- A small range sensor behind a robot's front wall watches the floor ahead for stairs. This part holds it at its angle.
- Datum: centre of the wall's opening, on the inner face. The opening is 16 mm wide and 18 mm high, in 2 mm painted sheet.
- The sensor's axis passes through that centre and points 20 degrees below level.
- Sensor: board 28 × 14 × 1.6 mm, with holes for 2.2 mm tapping screws 11 mm either side of its axis. Its optics, 6 × 3 mm, stand 2 mm proud and see a cone of 45 degrees.
- No screw may show outside.
- Load: the sensor's 2 g and the pull of its lead.
- 100 a year.

The angle is the whole task, so it is built into the part: a block with one face square to the sensor's axis and the other cut 20 degrees off it, to lie on the wall. Printed in nylon powder, the wedge and its slanted tunnel need no set-up, and PA12 takes tapping screws directly.

The sensor's seat is 30 × 18 mm and lies 9 mm back along the axis. That leaves at least 1.6 mm of nylon below the 7 mm deep screw pilots, so no screw reaches the wall.

The tunnel is 14 × 12 mm. It leaves 8 mm of material on each side, with the pilots in the middle of it. The optics' cone sets how far back the seat may lie. From a seat at 12 mm, the cone reaches 7.4 mm to each side of the axis and 6.5 mm below it at the wall, but the tunnel only 7 and 6 mm, and the wall's opening cuts off another 0.3 mm on each side. The sensor can then take the holder for the floor and miss a stair. From the seat at 9 mm, the cone clears tunnel and opening by at least 0.7 mm.

The holder is bonded on, which keeps the outside clean. Beside the opening it has a 7 mm land on each side, together about 260 mm², ample for a 2 g sensor.

The part in FreeCAD (millimetres):

```python
"""Lookout holder. The origin is the centre of the wall's opening, on the inner face; z points into the robot and y down."""

import FreeCAD as App
import Part
from FreeCAD import Vector


def pair(x, y=0):
    """Two points, left and right of the middle."""
    return [(-x, y), (x, y)]


TAPPING_PILOT = 1.7
TAPPING_DEPTH = 7
LOOKOUT_DIP = 20
LOOKOUT_HOLDER, LOOKOUT_TUNNEL, LOOKOUT_SCREW = (30, 18, 9), (14, 12), 11  # from a seat 10.7 or more back, the optics' cone meets the tunnel
EAR = 3


def rounded_block(length, width, height, radius):
    """A block centred on the origin, with its upright edges rounded."""
    block = Part.makeBox(length, width, height, Vector(-length / 2, -width / 2, -height / 2))
    return block.makeFillet(radius, [e for e in block.Edges if e.BoundBox.ZLength > height / 2])


def blind_hole(d, depth, top):
    return Part.makeCylinder(d / 2, depth, top - Vector(0, 0, depth))


SIGHT = App.Placement(Vector(0, 0, 0), App.Rotation(Vector(1, 0, 0), LOOKOUT_DIP))

seat = LOOKOUT_HOLDER[2]
holder = rounded_block(*LOOKOUT_HOLDER[:2], 2 * seat, EAR)
holder = holder.cut(rounded_block(*LOOKOUT_TUNNEL, 2 * seat, 1))
for x, y in pair(LOOKOUT_SCREW):
    holder = holder.cut(blind_hole(TAPPING_PILOT, TAPPING_DEPTH, Vector(x, y, seat)))

# tilt to the line of sight and keep what is inside the wall
holder = holder.transformed(SIGHT.toMatrix())
holder = holder.common(Part.makeBox(60, 60, 30, Vector(-30, -30, 0)))

result = holder
Part.show(result)
```
